Fixed body of a ball screw lift actuator, 200 a year. It carries motor, bearings and brake. Stations in mm from its rear end; angles from the foot, clockwise as seen from the rear.
- Robot face 53 mm from the axis: M5 screws at 15.5, 31.5 and 47.5; 4 mm dowels at 5.5 and 57.5.
- Stator 64 mm across, 24 to 46; winding 56 mm across, to 50. A 3 mm pin keys it at 31, 305°; its lead leaves by an M12 gland at 15, 305°.
- Bearing pair 28 mm across, 58 to 74, clamped from the rear by an M32 x 1 ring, 6 mm long.
- Brake against station 63: bore 36 mm, four M4 bolts at radius 36.5, from 30°.
- A turning hub needs a 22 mm opening ahead of the bearings, and all room beyond 77.
- Rear cover 79 mm across, 6 mm thick; four M3 screws at radius 35.5, from 65°.
- Motor's earth lug inside, on an M3 screw at radius 35, 265°, seated at 12; encoder lead's clip outside, on an M3 screw at 43, 305°.
- Round relief shared with the rear cover: radius 15 about a line 50 mm from the axis at 175°, from 0 to 13.
- Thrust 565 N, either way; mass up to 0.55 kg.

The mass limit decides the metal: about 170 cm³ makes 0.46 kg in 6061-T6 and 1.3 kg in steel. A ribbed extrusion brings the foot with it; round bar would have to be 110 mm across.

Stator and bearing seats are bored in one chucking, so rotor and stator run true, and the foot is milled parallel to them. The stator stops on a 1.5 mm shoulder at 46. Behind the front wall, a 61 mm bore leaves 2 mm beyond the winding.

The bearings reach past the brake's face, so a nose 35.9 mm across carries them and centres the brake. Its 2 mm lip takes 565 / (π × 28 × 2) = 3.2 MPa from thrust alone. The seat's corner is only 0.1 mm, so the bearing lies flat.

Thrust 53 mm from the foot pulls the outer M5 with about 410 N; it has 12 mm of thread. An earth pocket, a clip thread and a round relief at the rear complete the part.

CAD program (CadQuery, mm):

```python
"""Housing."""

from math import cos, hypot, radians, sin, tan
import cadquery as cq

EDGE = 0.5  # lead-in and edge chamfer
BREAK = 0.3  # smaller edge chamfer
PITCH = {2: 0.4, 2.5: 0.45, 3: 0.5, 4: 0.7, 5: 0.8, 6: 1, 12: 1.5}
POINT = 140  # drill point
HOUSING_D, HOUSING_L = 83, 63
RIB_W, RIB_TOP, RIB_ROOT_R, RIB_EDGE_R = 14, 53, 12, 2
RELIEF_ANGLE, RELIEF_CENTRE, RELIEF_R, RELIEF_L = 175, 50, 15, 13
FOOT_STOCK = 0.5  # the rib is the actuator's foot: its top is milled parallel to the bearing bore
MOUNT_M, MOUNT_DEPTH, MOUNTS, MOUNT_PITCH = 5, 12, 3, 16  # the host's screws in the foot; peak thrust pulls the outer one with 410 N
DOWEL_D, DOWEL_DEPTH, DOWEL_PITCH = 4, 8, 52  # H7 holes in the foot for the host's two ISO 2338 pins
COVER_D, COVER_T = 79, 6
STATOR_D, STATOR_BORE, STACK_L, STACK_AT = 64, 37, 22, 24
WINDING_ROOM_D, WALL_AT = 61, 52
RING_M = 32
RING_L = 6
PAIR_D = 28
PAIR_W = 8
PAIR_SEAT_D = PAIR_D + 0.01
SEAT_CORNER_R = 0.1  # the outer ring bears flat on the lip: a 7001 takes a corner of 0.15 at most at its narrow face
PAIR_AT = WALL_AT + RING_L
PAIR_END = PAIR_AT + 2 * PAIR_W
PILOT_D, PILOT_PLAY, LIP_D, LIP_T = 36, 0.1, 24, 2  # centres the brake
PILOT_END = PAIR_END + LIP_T
GLAND_M, GLAND_ANGLE, GLAND_AT, GLAND_PAD_D, GLAND_PAD_R = 12, 305, 15, 20, 40.2
CLIP_PAD_R, CLIP_PAD_FROM, CLIP_PAD_TO = 41, 27, 49  # a flat in line with the gland, for the stator pin and the lead clip
PIN_D = 3
PIN_L = 10
PIN_AT = 31
CLIP_AT = 43
CLIP_SCREW_DEPTH = 6
EARTH_R, EARTH_ANGLE, EARTH_AT, EARTH_DEPTH, EARTH_POCKET_W = 35, 265, 12, 6.2, 8  # the earth lug lies in a pocket of the wall
LUG_L = 11
LUG_TURN = 135
COVER_SCREW_R, COVER_SCREW_ANGLE, COVER_SCREWS, COVER_SCREW_DEPTH = 35.5, 65, 4, 8.5
BRAKE_R = 36.5
BRAKE_COUNT = 4
BOLT_ANGLE = 30
BOLT_DEPTH = 9.5


def polar(r, angle):
    return r * cos(radians(angle)), r * sin(radians(angle))


def spaced(first, count):
    return [first + 360 * k / count for k in range(count)]


def radial(r, angle, z):
    """A place at radius r whose z axis points outward."""
    return cq.Plane(origin=(*polar(r, angle), z), xDir=(0, 0, -1), normal=(*polar(1, angle), 0))


def contour(*corners):
    """(diameter, z) along a turned face; a third number chamfers that corner."""
    points = []
    for k, (d, z, *size) in enumerate(corners):
        for nd, nz, *_ in (corners[k - 1], corners[k + 1]) if size else ():
            share = size[0] / hypot((nd - d) / 2, nz - z)
            points.append((d + (nd - d) * share, z + (nz - z) * share))
        if not size:
            points.append((d, z))
    return points


def turned(points):
    """The solid turned about z from a closed contour of (diameter, z)."""
    return cq.Workplane("XZ").polyline([(d / 2, z) for d, z in points]).close().revolve(360, (0, 0, 0), (0, 1, 0))


def tap_drill(m):
    return round(m - PITCH[m], 2)


def drilled_depth(m, depth):
    """How deep the core hole under a blind thread has its full diameter."""
    return depth + 2 * PITCH[m]


def point_length(d):
    return d / 2 / tan(radians(POINT / 2))


def stepped_holes(places, d, depth, core, floor):
    """Blind holes down the local z axis, with the rest of the core hole and the drill's point under each."""
    hole = turned([(0, 0), (d, 0), (d, -depth), (core, -depth), (core, -floor), (0, -floor - point_length(core))]).val()
    return cq.Workplane().newObject([hole.moved(place.location) for place in places])


def tapped_holes(places, m, depth):
    """Blind metric threads."""
    return stepped_holes(places, m, depth, tap_drill(m), drilled_depth(m, depth))


def bore(place, d, depth):
    """A plain hole down the local z axis."""
    return cq.Workplane(place).circle(d / 2).extrude(-depth)


SEAT_AT = PAIR_AT + EDGE  # the race ring bears on the bearings, not on this step
HOUSING_INSIDE = contour(
    (HOUSING_D, 0), (COVER_D, 0, BREAK), (COVER_D, COVER_T), (STATOR_D, COVER_T, EDGE), (STATOR_D, STACK_AT + STACK_L),
    (WINDING_ROOM_D, STACK_AT + STACK_L), (WINDING_ROOM_D, WALL_AT), (RING_M, WALL_AT, BREAK), (RING_M, SEAT_AT), (PAIR_SEAT_D, SEAT_AT, EDGE),
    (PAIR_SEAT_D, PAIR_END), (LIP_D, PAIR_END), (LIP_D, PILOT_END))[1:]
HOUSING_PILOT = contour((LIP_D, PILOT_END), (PILOT_D - PILOT_PLAY, PILOT_END, EDGE), (PILOT_D - PILOT_PLAY, HOUSING_L))
MOUNT_STATIONS = [HOUSING_L / 2 + MOUNT_PITCH * (k - (MOUNTS - 1) / 2) for k in range(MOUNTS)]
DOWEL_STATIONS = [(HOUSING_L + side * DOWEL_PITCH) / 2 for side in (-1, 1)]
REAM_STOCK, REAM_ROOM = 0.2, 1
EARTH_SEAT = cq.Plane(
    origin=(*polar(EARTH_R, EARTH_ANGLE), EARTH_AT),
    xDir=(*polar(1, EARTH_ANGLE + LUG_TURN), 0),
    normal=(0, 0, -1))  # x along the lug, z toward the rear
COVER_SCREW_SEATS = [
    cq.Plane(origin=(*polar(COVER_SCREW_R, a), COVER_T), xDir=(1, 0, 0), normal=(0, 0, -1))
    for a in spaced(COVER_SCREW_ANGLE, COVER_SCREWS)]
BRAKE_SEATS = [
    cq.Plane(origin=(*polar(BRAKE_R, a), HOUSING_L), xDir=(1, 0, 0), normal=(0, 0, 1))
    for a in spaced(BOLT_ANGLE, BRAKE_COUNT)]

# outline with the rib
rib = cq.Workplane("XY").box(RIB_TOP + FOOT_STOCK, RIB_W, HOUSING_L, centered=(False, True, False))
housing = (
    cq.Workplane("XY").circle(HOUSING_D / 2).extrude(HOUSING_L)
    .union(rib)
    .edges("|Z").edges(cq.selectors.BoxSelector((0, -RIB_W, 0), (HOUSING_D / 2, RIB_W, HOUSING_L))).fillet(RIB_ROOT_R)
    .edges("|Z and >X").fillet(RIB_EDGE_R)
    .faces("<Z or >Z").edges().chamfer(BREAK)
)

# turned faces
housing = (
    housing
    .union(turned(HOUSING_PILOT + [(LIP_D, HOUSING_L)]))
    .cut(turned([(0, 0)] + HOUSING_INSIDE + [(0, PILOT_END)]))
    .edges("%CIRCLE").edges(cq.selectors.BoxSelector((-1, -1, PAIR_END - EDGE), (1, 1, PAIR_END + EDGE)))
    .edges(cq.selectors.RadiusNthSelector(-1)).fillet(SEAT_CORNER_R)
)

# relief and foot
relief = cq.Workplane("XY").center(*polar(RELIEF_CENTRE, RELIEF_ANGLE)).circle(RELIEF_R).extrude(RELIEF_L)
foot_stock = cq.Workplane("YZ", origin=(RIB_TOP, 0, HOUSING_L / 2)).rect(2 * RIB_W, 2 * HOUSING_L).extrude(2 * FOOT_STOCK)
housing = (
    housing
    .cut(relief)
    .cut(foot_stock)
    .cut(tapped_holes([radial(RIB_TOP, 0, z) for z in MOUNT_STATIONS], MOUNT_M, MOUNT_DEPTH))
    .cut(stepped_holes([radial(RIB_TOP, 0, z) for z in DOWEL_STATIONS], DOWEL_D, DOWEL_DEPTH, DOWEL_D - REAM_STOCK, DOWEL_DEPTH + REAM_ROOM))
)

# earth lug, cover and brake screws
earth_pocket = cq.Workplane(EARTH_SEAT).center(LUG_L / 2, 0).slot2D(LUG_L + EARTH_POCKET_W, EARTH_POCKET_W).extrude(EARTH_AT)
housing = (
    housing
    .cut(earth_pocket)
    .cut(tapped_holes([EARTH_SEAT], 3, EARTH_DEPTH))
    .cut(tapped_holes(COVER_SCREW_SEATS, 3, COVER_SCREW_DEPTH))
    .cut(tapped_holes(BRAKE_SEATS, 4, BOLT_DEPTH))
)

# gland, stator pin and lead clip
gland_seat = radial(HOUSING_D / 2, GLAND_ANGLE, GLAND_AT)
clip_pad = (
    cq.Workplane(radial(CLIP_PAD_R, GLAND_ANGLE, CLIP_PAD_TO))
    .box(CLIP_PAD_TO - CLIP_PAD_FROM, GLAND_PAD_D, 1, centered=(False, True, False))
)
housing = (
    housing
    .cut(bore(gland_seat, GLAND_PAD_D, HOUSING_D / 2 - GLAND_PAD_R))
    .cut(bore(gland_seat, GLAND_M, (HOUSING_D - STATOR_BORE) / 2))
    .cut(clip_pad)
    .cut(bore(radial(CLIP_PAD_R, GLAND_ANGLE, PIN_AT), PIN_D, PIN_L))
    .cut(tapped_holes([radial(CLIP_PAD_R, GLAND_ANGLE, CLIP_AT)], 3, CLIP_SCREW_DEPTH))
)

result = housing
```
